A small shuttle carries its headlamps and a sensor bracket on a hollow steel beam across the nose. Screws pass up through the beam, and something must keep them from crushing it.

- The beam is 30 x 30 mm tube with a 1.5 mm wall. It can be drilled through top and bottom to suit, up to 14 mm.
- Each place takes one M5 socket screw from below, with an 8.5 mm head, tightened to 5 kN.
- The lamp or bracket lies flat on the beam's top face, and the screw head bears underneath, so nothing may stand proud of either face.
- The part must stay in the beam when the screw is out.
- Road spray reaches it.
- 600 a year.

The screw's 5 kN has to go from head to lamp through solid metal, because a 1.5 mm tube wall would dish. A plain sleeve through the beam does that.

I saw it from 10 x 2 mm steel tube, 30 mm long, so that its ends lie level with the beam's two faces. The 6 mm bore gives an M5 screw 0.5 mm of play all round, which helps to line up a lamp. The ring's section is 50 mm², so the clamp load makes 100 MPa, well under the 235 MPa of mild steel. Under the 8.5 mm head, 28 mm² of the ring carries 175 MPa.

Mild steel welds to the beam at both ends. The welds are dressed flush and powder coated with the frame. The part needs no other machining.

The part in FreeCAD (millimetres):

```python
"""Beam spacer."""

import FreeCAD as App
import Part
from FreeCAD import Vector

inner = 6
outer = 10
z0 = -30
z1 = 0

body = Part.makeCylinder(outer / 2, z1 - z0, Vector(0, 0, z0))
bore = Part.makeCylinder(inner / 2, z1 - z0, Vector(0, 0, z0))

result = body.cut(bore)
Part.show(result)
```
